Design the part that holds down the blower of a robot vacuum and carries a small sensor board behind it. Origin: the blower's axis, with y forward and z from the floor.

- The blower's housing reaches from x -33 to 38 and from y -34 to 35; its top is at z 45.1. A motor can 33.8 mm across rises from it to z 61.
- A foam ring, 46 mm outside and 34 inside, lies on the housing. It must be squeezed to 2.1 mm and then pushes up with about 20 N.
- Fixing points: two flat seats at z 24, x ±46, y 0, each over a boss for a 2.9 mm tapping screw with a 5.5 mm head.
- Sensor board: 28 x 16 mm, underside at z 54.5, two 2.4 mm holes at x ±10.5, y -32.
- The ceiling is at z 68.
- Warm air and vibration; 100,000 a year.

The ring's squeeze must not depend on how hard the screws are driven. So two legs stand firmly on the seats at z 24 and put the plate's underside at z 47.2, 2.1 mm above the housing.

- Legs: about 10 mm across, hollow from above. The screw head sits 2 mm above the seat, so a short screw reaches the boss. They clear the housing by nearly 3 mm.
- Plate: 2.2 mm, with a 37 mm eye for the motor can and a lip below that centres the foam ring.
- Rim: 4 mm high and 1.4 thick. Beside the eye, 10 N per leg bends the plate with about 10 x 33 = 330 N mm. With the rim that gives some 13 MPa; a bare plate would see about twice as much.
- Board: a shelf to the rear with two posts up to z 54.5.

Injection-moulded ABS makes plate, legs and shelf in one piece, drawn straight along z.

The model, in CadQuery:

```python
"""Fan clamp."""

import math
import cadquery as cq

SIDES = (1, -1)  # right, left
WALL = 2.2
RIB = 1.4
DRAFT = 0.6
LEAD = 0.3
CLEAR = 3.2
PILOT_S = 1.7
BOSS_S = 4.8
SHELL_BORE_D = 6.4
GASKET_GAP = 2.1
TUNNEL_Z = 24
FAN_Y = -106
FAN_H = 19
FAN_EYE = 34
RING_D, CLAMP_RIB_H = 46, 4
FAN_Z = TUNNEL_Z + GASKET_GAP
CLAMP_Z = FAN_Z + FAN_H + GASKET_GAP
CLAMP_POSTS = [(s * 46, FAN_Y) for s in SIDES]
REAR_W = 28
REAR_Y = -138
REAR_Z = 54.5
REAR_POST_X = 10.5
REAR_POSTS = [(s * REAR_POST_X, REAR_Y) for s in SIDES]


def tan(degrees):
    return math.tan(math.radians(degrees))


def belt(circles, z):
    """The outline, at z, of a belt round circles (x, y, r), given anticlockwise."""
    pairs = list(zip(circles, circles[1:] + circles[:1]))
    ways = [math.degrees(math.atan2(b[1] - a[1], b[0] - a[0]) - math.acos((a[2] - b[2]) / math.dist(a[:2], b[:2]))) for a, b in pairs]

    def on(c, way):
        return c[0] + c[2] * math.cos(math.radians(way)), c[1] + c[2] * math.sin(math.radians(way))

    outline = cq.Workplane("XY", origin=(0, 0, z)).moveTo(*on(circles[0], ways[-1]))
    for k, (a, b) in enumerate(pairs):
        middle = ways[k - 1] + (ways[k] - ways[k - 1]) % 360 / 2
        outline = outline.threePointArc(on(a, middle), on(a, ways[k])).lineTo(*on(b, ways[k]))
    return outline.close()


def turned(points, places=((0, 0),)):
    """Revolves a profile of points (r, z) about z, at each place."""
    solid = cq.Workplane("XZ").polyline(points).close().revolve(360, (0, 0), (0, 1)).val()
    return cq.Workplane("XY").pushPoints(places).eachpoint(lambda loc: solid.moved(loc))


def post(places, z0, z1, d):
    """A drafted post or cored hole from its root at z0 to its tip, d across, at z1."""
    return turned([(0, z0), (d / 2 + abs(z1 - z0) * tan(DRAFT), z0), (d / 2, z1), (0, z1)], places)


def pilot(places, z0, z1, d):
    """A drafted hole for a tapping screw, d across at its mouth, z0, below the lead-in."""
    end = d / 2 - (z0 - z1 - LEAD) * tan(DRAFT)
    return turned([(0, z0), (d / 2 + LEAD, z0), (d / 2, z0 - LEAD), (end, z1), (0, z1)], places)


legs = [(x, 0) for x, _ in CLAMP_POSTS]
stands = [(x, y - FAN_Y) for x, y in REAR_POSTS]
top = CLAMP_Z + WALL


def outline(inset, z):
    leg, ring = 6.5 - inset, RING_D / 2 + 3 - inset
    return belt([(*legs[0], leg), (0, 0, ring), (*legs[1], leg), (0, -0.01, ring)], z)


clamp = outline(0, CLAMP_Z).extrude(WALL + CLAMP_RIB_H, taper=DRAFT)

# shelf of the rear board
shelf_y0, shelf_y1 = REAR_Y - FAN_Y - 4, -FAN_EYE / 2
shelf = (
    cq.Workplane("XY", origin=(0, (shelf_y0 + shelf_y1) / 2, CLAMP_Z))
    .rect(REAR_W, shelf_y1 - shelf_y0)
    .extrude(WALL)
    .edges("|Z")
    .fillet(3)
)
clamp = clamp.union(shelf)
clamp = clamp.union(post(stands, top, REAR_Z, BOSS_S))
clamp = clamp.cut(pilot(stands, REAR_Z, CLAMP_Z + 1.5, PILOT_S))

# the pocket inside the rib widens towards its mouth
pocket = outline(RIB + CLAMP_RIB_H * tan(DRAFT), top).extrude(CLAMP_RIB_H, taper=-DRAFT)
clamp = clamp.cut(pocket)

# locating ring under the plate
ring = (
    cq.Workplane("XY", origin=(0, 0, CLAMP_Z - 1.5))
    .circle(RING_D / 2 + LEAD + RIB)
    .circle(RING_D / 2 + LEAD)
    .extrude(1.5)
)
clamp = clamp.union(ring)

# hollow legs, with a screw hole in each foot
foot = TUNNEL_Z + 2
clamp = clamp.union(post(legs, CLAMP_Z, TUNNEL_Z, SHELL_BORE_D + 3.4))
clamp = clamp.cut(post(legs, top, foot, SHELL_BORE_D))
clamp = clamp.cut(
    turned([(0, foot), (CLEAR / 2 + 0.1, foot), (CLEAR / 2, foot - 0.1), (CLEAR / 2, TUNNEL_Z), (0, TUNNEL_Z)], legs)
)

# eye of the fan, with a lead-in from below
eye = (FAN_EYE + 3) / 2
clamp = clamp.cut(turned([(0, CLAMP_Z), (eye + LEAD, CLAMP_Z), (eye, CLAMP_Z + LEAD), (eye, top), (0, top)]))

result = clamp
```
